The driven wheels of a small robot car need something to grip with. Each has a plain nylon rim, 55.5 mm in outside diameter and 12 mm wide, with no flanges. The axle should run 31.5 mm above the floor, give or take 1 mm.

The car weighs up to 4 N and drives on dry, smooth indoor floors, over 3 mm mat edges. The motor can put 0.075 N m into a wheel, and the tyre must not creep round the rim. It should go on by hand and come off again when worn. We use twenty a year.

A plain ring is enough, so I cut it from extruded natural rubber tube: 63 mm outside, 54 mm bore, 12 mm long. No mould is needed, and the smooth tread suits smooth floors.

The bore is 1.5 mm smaller than the rim, a stretch of under 3%, which hands manage easily. On the rim the tyre grows by a little over 1 mm across, so the axle runs near 32 mm, inside the tolerance.

The stretch also has to carry the torque. With a modulus of 2 MPa the 4.5 mm wall presses on the rim with about 15 N in all. At a friction of 0.5 that holds 15 x 0.5 x 27.75 = 0.2 N m, against the motor's 0.075 N m, so I use no glue and a worn tyre pulls off.

The part in build123d (millimetres):

```python
"""Tyre."""

from build123d import *

WHEEL_D = 63
WHEEL_W = 12
RIM_D = 55.5
TYRE_STRETCH = 1.5  # the tyre is drawn as cut; on the rim it grows by about 1 across
UP = (Align.CENTER, Align.CENTER, Align.MIN)

with BuildPart() as tyre:
    Cylinder(WHEEL_D / 2, WHEEL_W, align=UP)
    Hole((RIM_D - TYRE_STRETCH) / 2)

result = tyre.part
```
